- Purpose: carries the roll motor's torque from a gear at a robot's elbow to the reducer at the front of its forearm; about 53 N m at peak and 1,720 rpm.
- Datum: front face of the rear bearing, which is 65 x 100 x 18. Forward is plus.
- Gear: bore 65, from -86 to -18, with an 8 x 5 x 20 key centred at -61. Another gear's hub turns at -95.
- A 50 mm shaft runs through the middle at its own speed. It needs a steadying bearing, 50 x 62 x 6, with its rear face at +618.
- Reducer input: a stub 61.94 across, from +665 to a shoulder at +695, with an 8 mm key standing 2.5 proud. It is plugged in blind and needs 1.5 mm of end float.
- The forearm's opening near the front is 84 across.
- 300 a year.

A shaft runs inside this one, so it has to be a tube: drawn 42CrMo4, 70 outside and 56 inside, turned at both ends. That leaves 3 mm round the inner shaft and 7 to the forearm's opening. Torque is no issue at this diameter.

- Rear: a 65 mm seat ends in a shoulder at the datum. Bearing and gear are pushed against it and held by one circlip, whose groove lies just behind the gear. A pocket 3 mm deep takes the key.
- Front: the bore opens to 61.98 at +618. The step locates the steadying bearing, which is pressed in, and the same bore takes the reducer's stub.
- A slot 8 wide, open at the end, lets the stub's key slide in.
- The tube is 787 long. It stops 1.5 mm short of the stub's shoulder, and as far from the gear hub behind.

CAD program (FreeCAD, mm):

```python
"""Roll shaft. z runs forward from its rear end; the datum, where the shoulder meets the rear bearing, is at z = 93.5."""

import FreeCAD as App
import Part
from FreeCAD import Vector

LEAD_IN = 0.5  # chamfer on bores, spigots and shaft ends


def turn(profile):
    """Revolves a profile of (diameter, height) about z."""
    points = [Vector(d / 2, 0, z) for d, z in profile]
    section = Part.Face(Part.makePolygon(points + points[:1]))
    return section.revolve(Vector(0, 0, 0), Vector(0, 0, 1), 360)


def keyway(d, z, width, length, depth):
    """A pocket for a DIN 6885 key on the +x side of a shaft, or a slot through the wall of a tube."""
    x, r = d / 2 - depth, width / 2
    low, high = z - length / 2 + r, z + length / 2 - r
    outline = Part.Wire([
        Part.LineSegment(Vector(x, r, low), Vector(x, r, high)).toShape(),
        Part.Arc(Vector(x, r, high), Vector(x, 0, high + r), Vector(x, -r, high)).toShape(),
        Part.LineSegment(Vector(x, -r, high), Vector(x, -r, low)).toShape(),
        Part.Arc(Vector(x, -r, low), Vector(x, 0, low - r), Vector(x, r, low)).toShape(),
    ])
    return Part.Face(outline).extrude(Vector(depth + 1, 0, 0))


ROLL_PLUG_X = 935
END_FLOAT = 1.5
ROLL_SHAFT_X = (146.5, ROLL_PLUG_X - END_FLOAT)
BEND_STEADY_X = 858
ROLL_MOUTH = 61.98
ROLL_LONG = ROLL_SHAFT_X[1] - ROLL_SHAFT_X[0]
MOUTH_Z = BEND_STEADY_X - ROLL_SHAFT_X[0]

outside = [
    (65 - 2 * LEAD_IN, 0), (65, LEAD_IN),
    (65, 4.85), (62, 4.85), (62, 4.85 + 2.65), (65, 4.85 + 2.65),  # groove
    (65, 93.5), (70 - 2 * LEAD_IN, 93.5), (70, 93.5 + LEAD_IN),
    (70, ROLL_LONG - LEAD_IN), (70 - 2 * LEAD_IN, ROLL_LONG),
]
inside = [
    (56 + 2 * LEAD_IN, 0), (56, LEAD_IN),
    (56, MOUTH_Z - LEAD_IN), (56 + 2 * LEAD_IN, MOUTH_Z), (ROLL_MOUTH, MOUTH_Z),
    (ROLL_MOUTH, ROLL_LONG - LEAD_IN), (ROLL_MOUTH + 2 * LEAD_IN, ROLL_LONG),
]

shaft = turn(outside + inside[::-1])
shaft = shaft.cut(keyway(65, 32.5, 8, 20, 3))
shaft = shaft.cut(keyway(70, ROLL_LONG - 8, 8, 40, 8))

result = shaft
Part.show(result)
```
